A gantry beam's outer end rests on one leg, and its carriage hangs to one side. A second, shorter leg on that side stops the stand from tipping. This part ties the two legs together near the floor.

- Both legs are 88.9 mm square tubes. Their facing sides are 1,421 mm apart.
- The tie's centre line is 615 mm above the floor.
- A diagonal brace, 63.5 mm square, lands on its top 930 mm from the taller leg.
- The hanging carriage and head make a tipping moment of about 300 N m.
- All joints are permanent, and the frame is oven-coated after welding.
- Damp hall; 30 a year.

A tie between two square legs, with a brace landing on top, wants flat faces on all sides. I use the same 88.9 mm square tube as the legs, with a 6.35 mm wall, in S235. Its sides come flush with theirs, and the 63.5 mm brace lands fully on its top.

The tube is sawn square to 1,421 mm and welded round both ends. Even if it took the whole 300 N m in bending, with 51,000 mm³ that is under 6 MPa; the section serves stiffness.

Welding on to the legs closes both ends. Air trapped inside would blow through the last weld and swell again in the coating oven. Two 14 mm holes in one side wall, near the shorter leg, vent it. Left open, they would let in the hall's damp, and 11 mm of water could stand below them on bare steel. So once the frame is coated and the tube is dry inside, a ribbed 14 mm plastic plug is pushed into each.

CAD program (FreeCAD, mm):

```python
"""Stand rail. It lies along Y with its centre line on z = 0, which is 615 above the floor.

The taller leg's face is at y = 35.55; the shorter leg is at the -Y end.
"""

import FreeCAD as App
import Part
from FreeCAD import Vector

T6 = 6.35
INCH = 25.4
POST = (3.5 * INCH, 3.5 * INCH, T6)
EAST = Vector(1, 0, 0)
GANTRY_Y = 80
STAND_CORNER_Y = -1430
STAND_RAIL_Z = 615
RAIL_VENTS = [(-1250, STAND_RAIL_Z + 15), (-1305, STAND_RAIL_Z - 20)]  # plastic plugs shut them after coating


def rounded_bar(width, height, radius, span):
    """A solid bar along Y, from span[0] to span[1], with its long edges rounded."""
    length = span[1] - span[0]
    bar = Part.makeBox(width, length, height, Vector(-width / 2, span[0], -height / 2))
    long_edges = [e for e in bar.Edges if e.BoundBox.YLength > length / 2]
    return bar.makeFillet(radius, long_edges)


def tube(section, span):
    """A hollow section (width, height, wall) about the Y axis, with corners of 1.5 walls."""
    width, height, wall = section
    outer = rounded_bar(width, height, 1.5 * wall, span)
    inner = rounded_bar(width - 2 * wall, height - 2 * wall, 0.5 * wall, span)
    return outer.cut(inner)


rail = tube(POST, (STAND_CORNER_Y + POST[0] / 2, GANTRY_Y - POST[0] / 2))
for y, z in RAIL_VENTS:
    rail = rail.cut(Part.makeCylinder(14 / 2, POST[0], Vector(-POST[0], y, z - STAND_RAIL_Z), EAST))

result = rail
Part.show(result)
```
